Under our drone's belly a plate must carry the camera gimbal and leave room for a customer's payload. x is from the centre line, y forward from the hull's centre.

- Belly: flat as far as y 168. M4 threads behind it at x ±40, y 130 and 50 hold the plate.
- Payload posts: M4 studs through plate and belly at x ±40, y 90 and 10. They take their load straight to the frame.
- Gimbal: four rubber mounts, 14 mm across, at x ±26, y 160 and 190, each with an M3 stud 4 mm long.
- Gimbal cable: leaves the belly at x 0, y 156 through a grommet 17 mm across.
- Payload socket: at x 0, y 28, standing 10 mm below the belly; a plug is screwed on by hand.
- Radar bracket: at y 206.

The gimbal weighs 1.3 kg; a hard landing makes that 81 N at y 175. Outdoor use, 200 a year.

A flat plate does it: 6061-T6, laser-cut, then drilled, tapped and anodised. It is 4 mm thick so that the mounts' M3 studs have their full length in thread.

The plate runs from y 2 to 198. Its nose reaches past the flat belly to carry the front mounts, and stays 8 mm short of the radar bracket. It is 96 mm wide along the M4 holes and narrows to 70 at the nose.

Two windows, 64 mm wide, leave side bars of 16 mm. The rear one gives a hand room at the payload socket; the front one saves weight. A 22 mm hole clears the cable's grommet.

The landing load acts 45 mm ahead of the front screws: 81 N × 45 mm = 3.6 N·m. If the two bars alone took it, with 85 mm³ between them, they would see 43 MPa, well under the 276 at which 6061-T6 yields.

The model, in CadQuery:

```python
"""Payload plate. Here y points aft, so every y of the text above changes sign: the nose is at y -198. z is up from the plate's underside."""

import cadquery as cq


def grid(dx, dy, x=0, y=0):
    return [(x + i * dx / 2, y + j * dy / 2) for j in (-1, 1) for i in (-1, 1)]


CLEAR = {2: 2.4, 2.5: 2.9, 3: 3.4, 4: 4.5, 5: 5.5}  # ISO 273 medium
BELLY_HOLES = [(0, -156), (0, 150), (92, 135), (-100, 42), (0, 20)]  # cable ways
GIMBAL_Y = -175
PAYLOAD_T = 4
PAYLOAD_SCREWS = grid(80, 80, 0, -90)
DAMPERS = grid(52, 30)
PAYLOAD_Y = -50
PAYLOAD_SOCKET = (0, -28)
PAYLOAD_POSTS = grid(80, 80, 0, PAYLOAD_Y)  # free for a further payload: 4 x M4 on an 80 square


def mirrored(half):
    return [*half, *[(-x, y) for x, y in reversed(half)]]


DAMPER_HOLES = [(x, y + GIMBAL_Y) for x, y in DAMPERS]

part = (
    cq.Workplane("XY")
    .polyline(mirrored([(35, -198), (48, -138), (48, -2)]))
    .close()
    .extrude(PAYLOAD_T)
    .edges("|Z")
    .fillet(7)
)

for y, length in ((-92, 72), (PAYLOAD_SOCKET[1], 32)):
    window = (
        cq.Workplane("XY")
        .center(0, y)
        .rect(64, length)
        .extrude(PAYLOAD_T)
        .edges("|Z")
        .fillet(10)
    )
    part = part.cut(window)

for points, diameter in (
    ([BELLY_HOLES[0]], 22),
    ([*PAYLOAD_SCREWS, *PAYLOAD_POSTS], CLEAR[4]),
    (DAMPER_HOLES, 3),
):
    part = part.cut(
        cq.Workplane("XY").pushPoints(points).circle(diameter / 2).extrude(PAYLOAD_T)
    )

result = part
```
